The robot's body narrows toward its nose, and this panel closes the left front corner. It carries a floodlight. Ten a year.

Corners on the inside of the skin, with x forward from the rear wall, y left and z up from the ground:
- Lower edge, free: (595, 331, 265) to (865, 200, 265).
- Nose panel: up to (865, 200, 458).
- Sloping front panel: from there to (595, 238, 628.5).
- Side panel: from there down to (595, 331, 470) and on to the start.
- All these neighbours are 1.5 mm mild steel sheet.
- Floodlight, on the upper part: its centre is 122 along the edge to the front panel, measured from that edge's rear end, and 30 below it. Two M4 screws from inside, 28 each side along the edge, and a lead between them.
- Spray outside, radiant heat from ahead.

The five corners don't lie in one plane. They do fit two flat facets: an upright lower one of four corners, and a triangle above that leans inward. The two meet along the line from (595, 331, 470) to (865, 200, 458), at about 28°.

I cut both from one blank and bend it there. That saves a long weld in full view and leaves a closed edge toward the spray. The inside bend radius is 2.

The sheet is 1.5 mm DC01, like the panels round it, so that the edge welds join equal thicknesses and pull less out of shape. The lamp's holes are cut in the flat: two of 4.5 for the screws and one of 14 for the lead, all of which the lamp covers. The panel is painted with the body once it is welded in.

The part in OpenSCAD (millimetres):

```openscad
// Left cheek.

$fn = 96;

CLEAR_4 = 4.5;  // M4 clearance hole, ISO 273 medium
SHEET = 1.5;
SHEET_R = 2;
DECK_Z = 265;
SHOULDER_Z = 470;
ROOF_Z = 630;
NOSE_Z = 458;
CEILING_Z = ROOF_Z - SHEET;
CABIN_X = 595;
NOSE_X = 865;
SIDE_Y = 331;
ROOF_Y = 238;
NOSE_Y = 200;
FLOOD_AT = [122, 30];  // from the eave, along the upper edge and down the cheek
LAMP_SCREW = 28;
LEAD_HOLE = 14;
eps = 0.01;

// Corners on the inner face of the sheet
eave = [CABIN_X, ROOF_Y, CEILING_Z];
shoulder = [CABIN_X, SIDE_Y, SHOULDER_Z];
foot = [CABIN_X, SIDE_Y, DECK_Z];
top = [NOSE_X, NOSE_Y, NOSE_Z];
toe = [NOSE_X, NOSE_Y, DECK_Z];

function unit(v) = v / norm(v);

// The lower cheek's frame: x along the bend, y down the sheet, z outward
along = unit(top - shoulder);
out = unit(cross(along, foot - shoulder));
down = cross(out, along);

function flat(p) = [(p - shoulder) * along, (p - shoulder) * down];

// The bend, and the upper cheek's triangle above it
rise = eave - shoulder;
angle = atan2(-rise * out, -rise * down);
setback = SHEET_R * tan(angle / 2);
bend_length = norm(top - shoulder);
eave_x = rise * along;
eave_h = norm(cross(along, rise));

// The bend is as long as the upper cheek is wide where it starts
bend_start = setback * eave_x / eave_h;
bend_end = bend_length - setback * (bend_length - eave_x) / eave_h;
run = 6 * setback + 6;  // the lower cheek's ends blend into the bend over this length


module on_plane(origin, x, z) {
    y = cross(z, x);
    multmatrix([
        [x[0], y[0], z[0], origin[0]],
        [x[1], y[1], z[1], origin[1]],
        [x[2], y[2], z[2], origin[2]],
        [0, 0, 0, 1]
    ])
        children();
}

module pierce(d, at) {
    translate([at[0], at[1], -1])
        cylinder(d = d, h = 14);
}

module lower_cheek() {
    linear_extrude(SHEET)
        polygon([
            flat(foot),
            flat(toe),
            flat(top + unit(toe - top) * run),
            [bend_end, setback - eps],
            [bend_start, setback - eps],
            flat(shoulder + unit(foot - shoulder) * run)
        ]);
}

module upper_cheek() {
    rotate([angle, 0, 0])
        linear_extrude(SHEET)
            polygon([
                [bend_start, -setback + eps],
                [bend_end, -setback + eps],
                [eave_x, -eave_h]
            ]);
}

module bend() {
    steps = 12;
    function arc(r, k) = [
        setback - r * sin(angle * k / steps),
        -SHEET_R + r * cos(angle * k / steps)
    ];
    translate([bend_start, 0, 0])
        rotate([90, 0, 90])
            linear_extrude(bend_end - bend_start)
                polygon(concat(
                    [for (k = [0 : steps]) arc(SHEET_R + SHEET, k)],
                    [for (k = [steps : -1 : 0]) arc(SHEET_R, k)]
                ));
}

difference() {
    on_plane(shoulder, along, out)
        union() {
            lower_cheek();
            bend();
            upper_cheek();
        }

    // Floodlight screws and lead, with x along the upper edge
    on_plane(eave, unit(top - eave), unit(cross(top - eave, shoulder - eave))) {
        for (k = [-1, 1])
            pierce(CLEAR_4, FLOOD_AT + [k * LAMP_SCREW, 0]);
        pierce(LEAD_HOLE, FLOOD_AT);
    }
}
```
